A four-armed drone has a frame of two flat decks, 32 mm apart, and this is the upper one; 60 are needed a year. Measured from its centre, each arm's root is held by M4 screws at 137 and 187 mm along the diagonals, 14 mm to either side, and M4 spacers stand at (±97, ±35) and (±45, ±121) mm. A circuit board stands on M3 posts at (±58, ±33), while a second board below, 100 mm across its sides and with connectors reaching 60 mm out along the diagonals, must lift out upward past this deck. Cables pass up and down at front, rear and both sides. A rough landing puts 63 N m of bending on any arm, and the body shell leaves 196 mm from the centre along each diagonal.

The deck works as one skin of a sandwich, so it needs strength in its own plane and many openings. Laser-cut 7075 sheet gives both without tooling. If the two decks alone take the landing moment as push and pull, 63 N m over 34 mm between their middles is 1.85 kN. Beside the window in each lobe at least 20 mm of width remains, and 20 x 2 mm gives 46 MPa, so 2 mm is ample.

The lobes end 193 mm out, just past the outer screws. The middle window is an octagon, 104 mm across its sides and 124 mm across its cut corners. That lets the lower board pass with 2 mm all round, connectors included. Windows of 64 x 58 mm at the ends and 28 x 54 mm at the sides pass the cables, and two in each lobe save mass. Screw holes are 4.5 and 3.4 mm. The sheet is brushed to take off the burr, then anodised black.

CAD program (build123d, mm):

```python
"""Upper plate."""

import math
from build123d import *

ARMS = (225, 315, 45, 135)  # front right, front left, rear left, rear right
FOLD_R = 250
CLEAR = {2.5: 2.9, 3: 3.4, 4: 4.5}
BLOCK_X = (-113, -63)  # the two blocks between the main plates
ROOT_SCREW_Y = 14
PLATE_T, PLATE_HALF_W, PLATE_HALF_L, LOBE_R, LOBE_W, PLATE_CORNER = 2, 106, 134, 193, 40, 5
SIDE_SPACER = (97, 35)
END_SPACER = (45, 121)
END_WINDOW_W = 64
END_WINDOW_TO = 124
END_WINDOW_FROM = (54, 66)
SIDE_WINDOW = (28, 54)
SIDE_WINDOW_X = 78
SERVICE_WINDOW = (104, 124)  # across the flats and the corners: the power board lifts out through it
LOBE_WINDOW, LOBE_WINDOW_R = (30, 20), (162, 100)
CARRIER_HOLES = (58, 33)
ADD = Mode.ADD
CUT = Mode.SUBTRACT


def four(x, y):
    """A place and its three mirror images."""
    return [(-x, -y), (x, -y), (x, y), (-x, y)]


def octagon(flats, corners):
    half, cut = flats / 2, corners / math.sqrt(2) - flats / 2
    return both_sides([(cut, -half), (half, -cut), (half, cut), (cut, half)])


def turned_by(angle, x, y):
    c, s = math.cos(math.radians(angle)), math.sin(math.radians(angle))
    return x * c - y * s, x * s + y * c


def both_sides(half):
    return [*half, *((-x, y) for x, y in reversed(half) if x)]


def rods(d, places, start, end, mode=ADD, axis="Z"):
    """Cylinders along an axis; places are on the other two axes, in the order x, y, z."""
    middle, k = (start + end) / 2, "XYZ".index(axis)
    with Locations(*[(*p[:k], middle, *p[k:]) for p in places]):
        Cylinder(d / 2, abs(end - start), rotation=((0, 90, 0), (90, 0, 0), (0, 0, 0))[k], mode=mode)


def bores(d, places, start, end, axis="Z"):
    rods(d, places, start, end, CUT, axis)


def outline(points, plane=Plane.XY, corner=0, inset=0):
    twice_area = sum(a[0] * b[1] - b[0] * a[1] for a, b in zip(points, [*points[1:], points[0]]))
    with BuildSketch(plane) as sketch:
        Polygon(*(points if twice_area > 0 else points[::-1]), align=None)
        if inset:
            offset(amount=-inset, kind=Kind.INTERSECTION)
        if corner:
            fillet(sketch.vertices(), corner)
    return sketch.sketch


def rounded(size, corner, plane=Plane.XY, at=((0, 0),)):
    with BuildSketch(plane) as sketch:
        with Locations(*at):
            SlotOverall(*size) if 2 * corner >= size[1] else RectangleRounded(*size, corner)
    return sketch.sketch


ROOT_SCREWS = [(x, y) for x in BLOCK_X for y in (-ROOT_SCREW_Y, ROOT_SCREW_Y)]
PLATE_SCREWS = [turned_by(angle, FOLD_R + x, y) for angle in ARMS for x, y in ROOT_SCREWS]
SPACERS = four(*SIDE_SPACER) + four(*END_SPACER)


def main_plate(window_from):
    quarter = [(PLATE_HALF_W, SIDE_SPACER[1] + 30), turned_by(45, LOBE_R, -LOBE_W / 2), turned_by(45, LOBE_R, LOBE_W / 2), (END_SPACER[0] + 50, PLATE_HALF_L - 8), (END_SPACER[0], PLATE_HALF_L)]
    extrude(outline(both_sides([*((x, -y) for x, y in reversed(quarter)), *quarter]), corner=PLATE_CORNER), PLATE_T)
    extrude(rounded((END_WINDOW_W, END_WINDOW_TO - window_from), 8, at=[(0, end * (END_WINDOW_TO + window_from) / 2) for end in (-1, 1)]), PLATE_T, mode=CUT)
    for angle in ARMS:
        extrude(rounded(LOBE_WINDOW, 8, Plane.XY.rotated((0, 0, angle)), [(r, 0) for r in LOBE_WINDOW_R]), PLATE_T, mode=CUT)
    bores(CLEAR[4], SPACERS + PLATE_SCREWS, 0, PLATE_T)


with BuildPart() as plate:
    main_plate(END_WINDOW_FROM[1])
    extrude(outline(octagon(*SERVICE_WINDOW), corner=PLATE_CORNER), PLATE_T, mode=CUT)
    extrude(rounded(SIDE_WINDOW, 8, at=[(-SIDE_WINDOW_X, 0), (SIDE_WINDOW_X, 0)]), PLATE_T, mode=CUT)
    bores(CLEAR[3], four(*CARRIER_HOLES), 0, PLATE_T)

result = plate.part
```
